- Turned by finger and thumb to set a hand plane's depth of cut.
- Runs on a fixed stud with a left-hand thread, 7.14 mm × 1.058 mm. Datum: the iron face from which the stud stands out 26 mm.
- It carries a fork with two round ends, 5.9 mm across and 11.2 mm apart, one on each side of the stud's axis. At mid-travel their centre is 9.7 mm from the datum.
- Travel is 4.76 mm each way, and at the inner end the wheel stops against the datum face.
- The fork hangs on arms 3.5 mm thick from a pivot 18.5 mm above the axis, and tilts up to 14.5°.
- Room: lugs hang to 13 mm above the axis and reach 13 mm out from the datum. Nearer in, the iron above the stud starts 8 mm above the axis at the datum and rises outwards at 45°.
- Fork load: 170 N in use, up to 1,400 N when forced with 1 N·m.
- 8,000 a year; bare hands, damp air.

Brass C360 runs well on a steel stud, does not rust under the fingers and turns quickly. Dish, thread, knurl and neck are cut in one chucking, so they run true.

The wheel touches the face at the inner end, so its groove must be centred 9.7 − 4.76 = 5 mm from its front. The groove is 6.2 mm wide, 0.3 mm more than the fork's ends, over a 10.5 mm neck. The hub is 14.5 mm across, small enough for the tilted arms to clear its edges. In front of the groove this leaves a collar only 1.9 mm thick. It is the weak point at 1,400 N and must be tested.

The rim is 31.75 mm in diameter and 8 mm wide. It sits at the far end of the 22 mm length, starting 14 mm from the front, so it passes behind the lugs. Two shallow grooves part its knurl. The end face has a 25 mm dish, 3 mm deep.

The part in CadQuery (millimetres):

```python
"""Depth wheel. Its front, which meets the datum face at the inner end of its travel, lies on z = 0, and Z runs out along the stud.

FROG_BACK_X, the datum face, and YOKE_X, the fork's centre at mid-travel, are measured from the plane's cutting edge.
"""

from math import cos, radians, sin
import cadquery as cq

STUD_D, FINE_PITCH = 7.14, 1.058  # 9/32-24, left-hand
BED_ANGLE = 45
FROG_BACK_X = 67
YOKE_U = 97
YOKE_W = -11.5
WHEEL_D, WHEEL_L, WHEEL_RIM, WHEEL_RING, WHEEL_TURNS = 31.75, 22, 8, (0.8, 0.6), 4.5
WHEEL_HUB_D, WHEEL_NECK_D, WHEEL_GROOVE, DISH_D, DISH_DEPTH = 14.5, 10.5, 6.2, 25, 3
EDGE_BREAK = 0.3


def level(u, w):
    """A point of the bed as (x, z) from the cutting edge."""
    a = radians(BED_ANGLE)
    return u * cos(a) - w * sin(a), u * sin(a) + w * cos(a)


YOKE_X = level(YOKE_U, YOKE_W)[0]
WHEEL_TRAVEL = WHEEL_TURNS * FINE_PITCH
WHEEL_X = FROG_BACK_X + WHEEL_TRAVEL
WHEEL_COLLAR = YOKE_X - WHEEL_GROOVE / 2 - WHEEL_X
WHEEL_RINGS = [WHEEL_L - WHEEL_RIM * k / 3 for k in (1, 2)]  # two grooves part the knurl in three bands

hub = cq.Workplane("XY").circle(WHEEL_HUB_D / 2).extrude(WHEEL_L).faces("<Z").edges().chamfer(EDGE_BREAK)
rim = (
    cq.Workplane("XY", origin=(0, 0, WHEEL_L - WHEEL_RIM))
    .circle(WHEEL_D / 2)
    .extrude(WHEEL_RIM)
    .edges("%CIRCLE")
    .chamfer(EDGE_BREAK)
)
neck = (
    cq.Workplane("XY", origin=(0, 0, WHEEL_COLLAR))
    .circle(WHEEL_HUB_D)
    .circle(WHEEL_NECK_D / 2)
    .extrude(WHEEL_GROOVE)
)
wheel = hub.union(rim).cut(neck)

for z in WHEEL_RINGS:
    ring = (
        cq.Workplane("XY", origin=(0, 0, z))
        .circle(WHEEL_D / 2 + WHEEL_RING[1])
        .circle(WHEEL_D / 2 - WHEEL_RING[1])
        .extrude(WHEEL_RING[0] / 2, both=True)
    )
    wheel = wheel.cut(ring)

result = wheel.faces(">Z").workplane(origin=(0, 0, 0)).cboreHole(STUD_D, DISH_D, DISH_DEPTH)
```
